The open end of a drone's parachute canister is a thin cut tube, 92 mm outside and 90.4 mm inside, opening to 91.2 mm over its last 1.5 mm, and the canopy's 3 mm cords are dragged across it with up to 1 kN. This piece protects them there; measured from the tube's end, the lid's flange rests 2 mm above, three M2 screws pass inward 3 mm below at 0°, 120° and 240°, and a piston seal 90.2 mm across must leave freely. It lives outdoors, and 40 are needed a year.

The cords need a smooth round edge where the tube has a sharp one. A ring of aluminium 6061-T6 slips over the tube and covers its end with a lip 2 mm thick. The lip is 2.7 mm wide, and both upper edges have a 1.2 mm radius, so it is almost fully round. In PA12 it wouldn't bear the load: a 3 mm cord that turns over this radius under 1 kN presses with about 1,000 / (1.2 × 3) = 280 MPa, over five times the nylon's strength of some 48 MPa, and would cut into the lip toward the tube's edge. The aluminium's bearing yield strength of some 386 MPa is about 1.4 times the cord's 280 MPa. It makes the ring 5.75 cm³ × (2.7 − 1.0) g/cm³ = 10 g heavier than nylon would.

Its bore is 90.6 mm, which leaves the seal 0.2 mm on each side. Outside it measures 96 mm.

Below the tube's end a skirt reaches down 8 mm. It has 0.15 mm all round for glue, on about π × 92 × 8 = 2,300 mm², and it takes in the three screws, which pass 2.4 mm holes. A lathe turns skirt, lip and round edges smooth from aluminium tube, and 40 rings a year would never pay for a mould. Anodising then guards the ring outdoors.

The part in OpenSCAD (millimetres):

```openscad
// Canister collar, of aluminium 6061-T6, since the bridle would cut into PA12.
// Its round lip covers the tube's cut edge, where the bridle runs, and lets the
// piston's seal pass free. z = 0 is the top of the lip, 2 mm above the tube's end.

$fn = 192;
eps = 0.01;

CLEAR_2 = 2.4;  // ISO 273 clearance hole for M2
CAN_D = 92;
CAN_MOUTH_D = 90.4;
CAN_BAND_D = 96;
CAN_COLLAR_H = 10;
CAN_LIP = 2;
CAN_PIN_DOWN = 5;
CAN_PINS = [0, 120, 240];

band = CAN_BAND_D / 2;
seat = CAN_D / 2 + 0.15;
mouth = CAN_MOUTH_D / 2 + 0.1;
lip_r = 1.2;
pin_depth = 3;

// Points of a quarter circle, counterclockwise from angle a.
function quarter(x, y, r, a, steps = 12) =
    [for (i = [0 : steps]) [x + r * cos(a + 90 * i / steps), y + r * sin(a + 90 * i / steps)]];

module profile() {
    polygon(concat(
        [[seat, -CAN_COLLAR_H], [band, -CAN_COLLAR_H]],
        quarter(band - lip_r, -lip_r, lip_r, 0),
        quarter(mouth + lip_r, -lip_r, lip_r, 90),
        [[mouth, -CAN_LIP], [seat, -CAN_LIP]]
    ));
}

// Holes round the canister, drilled inward from the band.
module pin_holes() {
    for (a = CAN_PINS)
        rotate([0, 0, a])
            translate([band - pin_depth, 0, -CAN_PIN_DOWN])
                rotate([0, 90, 0])
                    cylinder(d = CLEAR_2, h = pin_depth + eps);
}

difference() {
    rotate_extrude() profile();
    pin_holes();
}
```
